The hand lifts this lever to unlock a cabinet door. It lies flush in a housing. Datum: the axis of its upper pin; "down" runs towards the free tip, "out" away from the door.
- Three 4 mm cross pins: the upper one, in a slider 10.2 mm wide; one 35 down and 5 out, in a link 10 mm wide; one 118 down and 2 out, which a latch hooks.
- The housing's window is 20.5 mm wide and starts 9 mm above the datum. Its outer face is an arc of 800 mm radius, highest 77 down and 13.5 out.
- A cover swings past the tip on a 52 mm radius, centred 187 down.
- Two fixed lugs, 62 to 74 down, rise to 0.5 out.
- A spring pushes the lever out from inside, and fingers must then get under the tip.
- Worst load: 150 N pushing the tip home with the slider jammed, so up to 1,400 N at the link's pin.
- Outdoors, bare hands, 8,000 a year.

Bare hands in frost and a shape full of detail point to a moulding, and the load to glass-filled polyamide, PA6-GF30. The lever is an upturned channel, 19.4 mm wide with 2.7 mm cheeks, and its 2.5 mm roof follows the housing's arc.

The pins decide the cheeks. At the link, 1,400 N on plain 2.7 mm cheeks would press too hard, so pads thicken them to about 4.4 mm. Behind the rivets' countersinks that leaves 3.7 mm a side: 1,400 / (2 x 3.7 x 4) is 47 MPa.

The cheeks rise in the middle to pass over the fixed lugs. That makes the channel only 12 mm deep 75 mm from the tip, and bending there reaches about 66 MPa.

At the tip the cheeks are cut away as a notch for a finger, and the end is hollowed to let the cover swing past. Two side cores form the countersunk pin holes.

The part in build123d (millimetres):

```python
"""Lever. y runs up, z out from the door's face; the upper pin, the brief's datum, lies at y = 77, z = 11."""

from build123d import *

DRAFT = 1
HANDLE_WIDTH = 34
HANDLE_LENGTH = 267
CREST, BOW_R = 24.5, 800
LEVER_WIDTH = 19.4
LEVER_TOP = 84
LEVER_END = -58
SKIN = 2.5
SKIN_R = SKIN / 2  # inside corners
PIN, PIN_LENGTH, PIN_HEAD = 4, 19.2, (6.4, 0.7)  # countersunk semi-tubular rivets, drawn as set
SLIDER_PIN = (77, 11)
ELBOW_PIN = (42, 16)
CATCH_PIN = (-41, 13)
LEVER_PINS = SLIDER_PIN, ELBOW_PIN, CATCH_PIN
INNER_WIDTH = 10
CHEEK = [(LEVER_END, 17), (-49, 17.5), (-46.5, 8.5), (-36, 8.5), (-30, 12), (17, 12), (32, 6), (79, 6), (LEVER_TOP, 10.5)]  # a finger's notch at the tip
LEVER_SIDE = [*CHEEK, (LEVER_TOP - 0.9, CREST + 1), (LEVER_END + 0.4, CREST + 1)]
DECK_TOP = 10.2
COVER_Y = -110
COVER_R = LEVER_END - COVER_Y
FLIP = Rot(180, 0, 0)


def prism(length, width, height, corner=0, at=(0, 0, 0), draft=DRAFT):
    """A block that stands on `at`, or hangs from it if its height is negative, and narrows by the draft."""
    with BuildPart() as block:
        with BuildSketch():
            if not corner:
                Rectangle(length, width)
            elif 2 * corner == length == width:
                Circle(corner)
            elif 2 * corner == width:
                SlotOverall(length, width)
            else:
                RectangleRounded(length, width, corner)
        extrude(amount=abs(height), taper=draft)
    return Pos(at) * Rot(180 * (height < 0), 0, 0) * block.part


def post(d, height, at=(0, 0, 0), draft=DRAFT):
    return prism(d, d, height, d / 2, at, draft)


def across(points, width):
    """An outline (y, z), extruded evenly about x = 0."""
    with BuildPart() as bar:
        with BuildSketch(Plane.YZ):
            Polygon(*points, align=None)
        extrude(amount=width / 2, both=True)
    return bar.part


def crosswise(*pins):
    """The places of pins (y, z) that lie along x."""
    return [Pos(0, y, z) * Rot(0, 90, 0) for y, z in pins]


def turned(*profile):
    """A solid about z, from its outline (radius, z)."""
    with BuildPart() as solid:
        with BuildSketch(Plane.XZ):
            Polygon((0, profile[0][1]), *profile, (0, profile[-1][1]), align=None)
        revolve(axis=Axis.Z)
    return solid.part


def both_ways(half):
    return half + FLIP * half


def bow(inset):
    """What lies under the bowed face of the handle."""
    with BuildPart() as drum:
        with Locations(Pos(0, 0, CREST - BOW_R) * Rot(0, 90, 0)):
            Cylinder(BOW_R - inset, 2 * HANDLE_WIDTH)
    return drum.part


def cover_sweep():
    """What the key cover's upper end sweeps, with a gap round it."""
    return post(2 * COVER_R + 2.8, -CREST, (0, COVER_Y, DECK_TOP + CREST), 3)


def half_rivet_hole():
    """From the middle of the handle outward, with its countersink."""
    head, end = PIN_HEAD[0] / 2, PIN_LENGTH / 2
    return turned((PIN / 2, 0), (PIN / 2, end - PIN_HEAD[1]), (head, end), (head, end + 1))


def lever_room():
    """The hollow of the lever, less the pads that thicken its cheeks round the rivets."""
    with BuildPart() as room:
        add(prism(LEVER_WIDTH - 2 * SKIN, HANDLE_LENGTH, CREST, draft=0.6))
        add(bow(SKIN), mode=Mode.INTERSECT)
        with Locations(*[(0, y, CREST) for y, _ in LEVER_PINS]), GridLocations(INNER_WIDTH + 6.3, 0, 2, 1):
            add(prism(6, 16, -CREST, 2, draft=0.6), mode=Mode.SUBTRACT)
        fillet(room.faces().sort_by(Axis.Z)[-1].edges().sort_by(Axis.Y)[1:-1], SKIN_R)
    return room.part


with BuildPart() as lever:
    add(across(LEVER_SIDE, HANDLE_WIDTH))
    add(prism(LEVER_WIDTH + 0.4, HANDLE_LENGTH, CREST + 1, draft=0.6), mode=Mode.INTERSECT)
    add(bow(0), mode=Mode.INTERSECT)
    fillet(lever.faces().sort_by(Axis.Z)[-1].edges().sort_by(Axis.Y)[1:], 0.8)
    add(lever_room(), mode=Mode.SUBTRACT)
    add(cover_sweep(), mode=Mode.SUBTRACT)
    with Locations(*crosswise(*LEVER_PINS)):
        add(both_ways(half_rivet_hole()), mode=Mode.SUBTRACT)

result = lever.part
```
